Satellite and radio signals must pass this lid, which closes a drone's body over its flight electronics. From the tether's axis (x aft, z up from the landing foot) it sits at z 277 on a lower shell, whose lip stands 3 mm higher and 2.3 mm inside the outer outline. Seven M3 screws come up at (-92, ±35), (158, 0) and (±90, ±145), and two M3 threads in the shell lie at (0, ±94). Below it a flight controller of 60 × 50 mm reaches z 304 at the centre and a receiver z 301 at x -71; a 40 × 40 × 10 mm fan, centred at x 143, z 269, must be held down and kept from drawing back its own air; the shell's own bulkhead before it ends at z 276, and its lead runs forward at y 9, z 293. Blades sweep above z 307 from 120 mm out, and four 54 mm motor pods stand 272 mm out on aluminium arms, at 53° to the x axis. It meets rain and 70 °C; 100 are made a year.

Metal would screen the aerials, so the cover is PA12. It is sintered, because a mould of this size wouldn't pay for 100 a year, then painted. The wall is 2 mm.

Seven bosses, 9 mm across, hang down to the seam and take brass inserts for the screws from below, which leaves the top unbroken there. At the waist two screws go in from above, through 3.6 mm holes; their heads sink into 6.2 mm recesses and clamp 8 mm of nylon.

A 2 mm bulkhead stands before the fan, above the shell's own, and the two leave an opening of 36.4 mm for its air and keep most of the exhaust from turning back into the body. Some can still pass the slot for the fan's lead, 5 mm wide and open for 6 mm above the fan, and the gap of about 1 mm between the bulkheads. Foam round the lead and a strip of 2 mm foam tape along the gap must close both. A rib ends 0.3 mm above the fan and keeps it in its seat.

The arms of the cover slope from the body down to the pods and stay under the blades. They stop 1.4 mm short of the pods, since in the heat nylon grows about 1.1 mm more than the aluminium inside it.

The model, in FreeCAD:

```python
"""Top cover."""

import math
import FreeCAD as App
import Part
from FreeCAD import Vector

SIDES = (1, -1)
M3_COARSE = 3.6  # ISO 273 coarse, between the two large shells
INSERT_HOLE, INSERT_L, INSERT_BOSS = 4, 4, 9  # brass heat-set insert M3
PLAY = 0.3  # between a printed piece and its neighbour
SHEET = 1.9
ARM_Z = 279  # middle of the arms
ARM_ANGLE = 53  # off the nose line
MOTOR_R = 272
ARMS = {"front left": 180 + ARM_ANGLE, "front right": 180 - ARM_ANGLE, "rear right": ARM_ANGLE, "rear left": -ARM_ANGLE}
WALL = 2
CREST_Z, BEVEL_W, BEVEL_H = 281.5, 2.5, 3.5
KEEL_Z = 245.5
WAIST = [(-30, 312, 32, 116.5, 261, 76, KEEL_Z), (0, 310, 32, 103, 261, 92, KEEL_Z), (30, 308.5, 32, 116.5, 261, 76, KEEL_Z)]  # flows from one arm into the next
NOSE = [(-166, 285, 12, 22, 266, 14, 254), (-156, 287, 14, 30, 262, 23, KEEL_Z), (-68, 314.5, 30, 66, 261, 48, KEEL_Z), WAIST[0]]
TAIL = [WAIST[-1], (54, 307, 32, 70, 261, 50, KEEL_Z), (150, 301.5, 22, 40, 261, 30, KEEL_Z), (170, 300.5, 14, 24, 272, 16, 262)]
FAIRING = [(24, 307, 14, 40, 260, 33, 252), (72, 305, 14, 54, 260, 47, 252), (262, 290.5, 9, 18, 275, 12, 266.5)]
SEAM_Z = 277
LIP_H = 3
COVER_SCREWS = [(-92, 35), (-92, -35), (158, 0)]  # from below
WAIST_SCREWS, WAIST_GRIP, WAIST_HEAD = [(0, s * 94) for s in SIDES], 8, 6.2  # from above
FAIRING_SCREW = (170, 15)  # along and across each arm
SPAR = 15
UPPER_Z = ARM_Z + SPAR / 2  # underside of the metal plate that carries the flight controller
DECK_Z = UPPER_Z + SHEET
POD_R = 27
POD_GAP = 1.4  # hull and cover end so far short of a pod, as nylon grows more than the spars in the heat
FAN_X = 138
FAN_Z = 269
FAN_S = 40
FAN_T = 10
FAN_BORE = 37.4


def turned(r, t, angle):
    """The place r along and t across an arm that stands at this angle."""
    c, s = math.cos(math.radians(angle)), math.sin(math.radians(angle))
    return (r * c - t * s, r * s + t * c)


def mirrored(x, y):
    """A place by the rear right arm, and its like by the others, in the order of ARMS."""
    return [(-x, -y), (-x, y), (x, y), (x, -y)]


def inset(points, by):
    """A counterclockwise polygon with each side moved inward."""
    moved = []
    for a, b, c in zip(points[-1:] + points[:-1], points, points[1:] + points[:1]):
        m, n = (Vector(p[1] - q[1], q[0] - p[0], 0).normalize() for p, q in ((a, b), (b, c)))
        corner = Vector(b[0], b[1], 0) + (m + n) * (by / (1 + m.dot(n)))
        moved.append((corner.x, corner.y))
    return moved


def both_sides(half):
    """A whole outline from its right half, listed from the bottom up."""
    return half + [(-u, v) for u, v in reversed(half)]


def posts(places, diameter, low, high):
    """Round posts from low to high."""
    return [Part.makeCylinder(diameter / 2, high - low, Vector(x, y, low)) for x, y in places]


def block(x, y, z):
    """A block between limits."""
    return Part.makeBox(x[1] - x[0], y[1] - y[0], z[1] - z[0], Vector(x[0], y[0], z[0]))


def about(middle, size):
    return (middle - size / 2, middle + size / 2)


def insert_holes(places, face, way=-1):
    """Holes for heat-set inserts in a face, which they enter upward (1) or downward (-1)."""
    return posts(places, INSERT_HOLE, *sorted((face, face + way * (INSERT_L + 1.5))))


ALL = (-400, 400)
COVER_PLACES = COVER_SCREWS + mirrored(*turned(*FAIRING_SCREW, ARM_ANGLE))
MOTORS = [turned(MOTOR_R, 0, a) for a in ARMS.values()]


def faceted(rows, wall, ends=(1, 1), ruled=True):
    """A faceted body along x through the rows; with a wall, the room inside it, which is shorter at its closed ends."""
    sections = []
    for k, (x, top, ridge, half, knuckle, keel, bottom) in enumerate(rows):
        bevel = min(BEVEL_H, 0.4 * (top - CREST_Z))
        outline = both_sides([(keel, bottom), (half, knuckle), (half, CREST_Z), (half - BEVEL_W, CREST_Z + bevel), (ridge, top)])
        x += wall * (ends[0] * (k == 0) - ends[1] * (k == len(rows) - 1))
        points = [Vector(x, u, v) for u, v in inset(outline, wall)]
        sections.append(Part.makePolygon(points + points[:1]))
    return Part.makeLoft(sections, True, ruled, False, 8)


def airframe(wall=0):
    """The fuselage with its four tapered arms."""
    fairing = faceted(FAIRING, wall)
    body = faceted(NOSE, wall, (1, 0))
    body = body.fuse(faceted(WAIST, wall, (0, 0), ruled=False))
    body = body.fuse(faceted(TAIL, wall, (0, 1)))
    for angle in ARMS.values():
        body = body.fuse(fairing.rotated(Vector(0, 0, 0), Vector(0, 0, 1), angle))
    return body


CASE_SOCKET_Y = 9

skin, inside, wall = airframe(), airframe(WALL), about(FAN_X - (WALL + PLAY) / 2, WALL)

room = inside.cut(posts(COVER_PLACES + WAIST_SCREWS, INSERT_BOSS, SEAM_Z - 1, ALL[1]))
room = room.cut(block(wall, about(0, 100), (SEAM_Z + LIP_H + PLAY, ALL[1])))  # bulkhead
room = room.cut(block(wall, about(0, 2 * FAN_S - 2), (SEAM_Z, SEAM_Z + LIP_H + PLAY)))
room = room.cut(block((wall[1], FAN_X + FAN_T), (-8, -8 + WALL), (FAN_Z + FAN_S / 2 + PLAY, ALL[1])))  # keeps the fan in its cradle
room = room.fuse(Part.makeCylinder((FAN_BORE - 1) / 2, wall[1] - wall[0], Vector(wall[1], 0, FAN_Z), Vector(-1, 0, 0)))
room = room.fuse(block(wall, about(CASE_SOCKET_Y, 5), (FAN_Z, DECK_Z + 7)))  # way for the fan's lead

cover = skin.cut(room)
cover = cover.common(block(ALL, ALL, (SEAM_Z, ALL[1])))
cover = cover.cut(posts(MOTORS, 2 * (POD_R + POD_GAP), KEEL_Z, ALL[1]))
cover = cover.cut(insert_holes(COVER_PLACES, SEAM_Z, 1))
cover = cover.cut(posts(WAIST_SCREWS, M3_COARSE, SEAM_Z, ALL[1]))
cover = cover.cut(posts(WAIST_SCREWS, WAIST_HEAD, SEAM_Z + WAIST_GRIP, ALL[1]))

result = cover.removeSplitter()
Part.show(result)
```
